Behind a small drone's sloping nose, one part holds the camera and, above it, the satellite receiver. Datum: the lens axis at the upright wall behind the camera. The wall ends 6 above the axis and has two M2 threads level with the axis, 11.4 mm to each side. The camera has a board 14 wide, 12 high and 2 thick, an 8.4 mm block to 5 mm from the wall, a 7 mm barrel to 8.2 and domed glass to 9. Its flat lead, 2.2 wide, leaves at the board's lower edge, 5.5 to the left. The nose skin is 1.2 thick and leans back 28 degrees; its inner face crosses the axis 10.3 ahead, where a 7.4 mm window for the camera goes square through it; a foam ring of 12 mm outside and 8.6 inside, squeezed to 1.35, seals against it. The receiver, 9 by 22 by 4.4, lies flat from 3.3 ahead of the wall to 5.7 behind it, under a roof 12.2 above the axis. 200 a year; the two modules weigh 4.25 g together.

With 4.25 g to carry, position matters more than strength. The part is printed in PA12 from nylon powder, since pocket, slanted hood and overhanging shelf then need no tooling for 200 pieces.

The camera sits in a pocket 14.4 mm wide and 2 mm deep, closed by the wall behind it. A bead of silicone takes up the camera's play. Two ears with 2.4 mm holes take the screws. A notch of 3.2 × 1.6 mm at the lower edge lets the lead out.

Round the barrel stands a hood of 11 mm. Its end is cut parallel to the nose, 1.35 mm short of the skin, so the foam ring is squeezed evenly all round.

The shelf is 1 mm thick with its top 7.2 mm above the axis. The receiver then ends at 11.6, which leaves 0.6 mm under the roof. Low lips at both ends keep it from sliding sideways. Thin double-sided tape under it holds it down, and fore and aft; the tape's thickness comes off that 0.6 mm.

CAD program (CadQuery, mm):

```python
"""Camera holder, in the craft's coordinates: x points to the tail, y to the right, z up. The lens axis meets the wall at (-31.6, 0, 36.6)."""

import math
import cadquery as cq

SIDES = (-1, 1)
WALL = 1.2
M2_CLEAR = 2.4
BOSS_D = 5
BROW_Z = 50
NOSE_TIP = (-46, 31.5)
BROW_FRONT = -36
NOSE_SLOPE = math.atan2(BROW_FRONT - NOSE_TIP[0], BROW_Z - NOSE_TIP[1])
WINDOW_Z = 37.2
CELL_X0 = -29.5
STRIP_T = 0.2
SLEEVE_T = 0.2
INSULATOR_T = 0.3
PACK_X0 = CELL_X0 - STRIP_T - INSULATOR_T - SLEEVE_T
CRADLE_T = 1.1
WELL_X0 = PACK_X0 - 0.3
BULKHEAD_X = WELL_X0 - CRADLE_T
CAMERA_W, CAMERA_H, CAMERA_Z, CAMERA_BOARD, CAMERA_BLOCK, LENS_D, CAMERA_L = 14, 12, 36.6, 2, 8.4, 7, 8.8
HOLDER_T = 1.2
HOLDER_SCREW_Y = 11.4
HOOD_D = 11
GASKET_SQUEEZED = 1.35
CAMERA_LEAD_Y = -5.5
CAMERA_NOTCH = (3.2, 1.6)
SHELF_Z = CAMERA_Z + CAMERA_H / 2 + 0.2 + 1
SATELLITE, SATELLITE_X = (9, 22, 4.4), -30.4


def block(x0, x1, y0, y1, z0, z1):
    """A box between its six faces."""
    return (
        cq.Workplane("XY")
        .box(abs(x1 - x0), abs(y1 - y0), abs(z1 - z0), centered=False)
        .translate((min(x0, x1), min(y0, y1), min(z0, z1)))
    )


def nose_plane(depth):
    """Parallel to the sloping nose, at that depth behind the middle of the camera window; its z points out."""
    out = cq.Vector(-math.cos(NOSE_SLOPE), 0, math.sin(NOSE_SLOPE))
    middle = cq.Vector(NOSE_TIP[0] + (WINDOW_Z - NOSE_TIP[1]) * math.tan(NOSE_SLOPE), 0, WINDOW_Z)
    return cq.Plane(middle - out * depth, xDir=(0, -1, 0), normal=out)


def front_plane(x, z):
    """Upright across the craft; its z points forward."""
    return cq.Plane((x, 0, z), xDir=(0, -1, 0), normal=(-1, 0, 0))


face = BULKHEAD_X - CAMERA_BOARD - HOLDER_T
shelf_end = SATELLITE_X + SATELLITE[0] / 2
back = front_plane(BULKHEAD_X, CAMERA_Z)

holder = block(face, BULKHEAD_X, -CAMERA_W / 2 - 1.2, CAMERA_W / 2 + 1.2, CAMERA_Z - CAMERA_H / 2, SHELF_Z)
holder = holder.union(cq.Workplane(back).slot2D(2 * HOLDER_SCREW_Y + BOSS_D, BOSS_D).extrude(BULKHEAD_X - face))

# hood, cut to the slope of the nose
holder = holder.union(cq.Workplane(front_plane(face, CAMERA_Z)).circle(HOOD_D / 2).extrude(12))
holder = holder.cut(cq.Workplane(nose_plane(WALL + GASKET_SQUEEZED)).rect(60, 60).extrude(30))

# shelf of the satellite module
shelf_y = SATELLITE[1] / 2 + 0.1
holder = holder.union(block(face, shelf_end, -shelf_y - 1, shelf_y + 1, SHELF_Z - 1, SHELF_Z))
for s in SIDES:
    holder = holder.union(block(face, shelf_end - 2, s * shelf_y, s * (shelf_y + 1), SHELF_Z, SHELF_Z + 1))

holder = (
    holder
    .cut(cq.Workplane(back).rect(CAMERA_W + 0.4, CAMERA_H + 0.4).extrude(CAMERA_BOARD))
    .cut(cq.Workplane(back).circle(CAMERA_BLOCK / 2 + 0.1).extrude(CAMERA_BOARD + 3.2))
    .cut(cq.Workplane(back).circle(LENS_D / 2 + 0.3).extrude(20))
    .cut(
        cq.Workplane(back)
        .pushPoints([(s * HOLDER_SCREW_Y, 0) for s in SIDES])
        .circle(M2_CLEAR / 2)
        .extrude(10, both=True)
    )
)

# notch for the camera's lead and its joints, open below
notch = (
    cq.Workplane(front_plane(BULKHEAD_X, CAMERA_Z - CAMERA_H / 2))
    .center(-CAMERA_LEAD_Y, 0)
    .rect(CAMERA_NOTCH[0], 2 * CAMERA_NOTCH[1])
    .extrude(CAMERA_L)
    .edges("|X")
    .fillet(0.5)
)
holder = holder.cut(notch)

result = holder
```
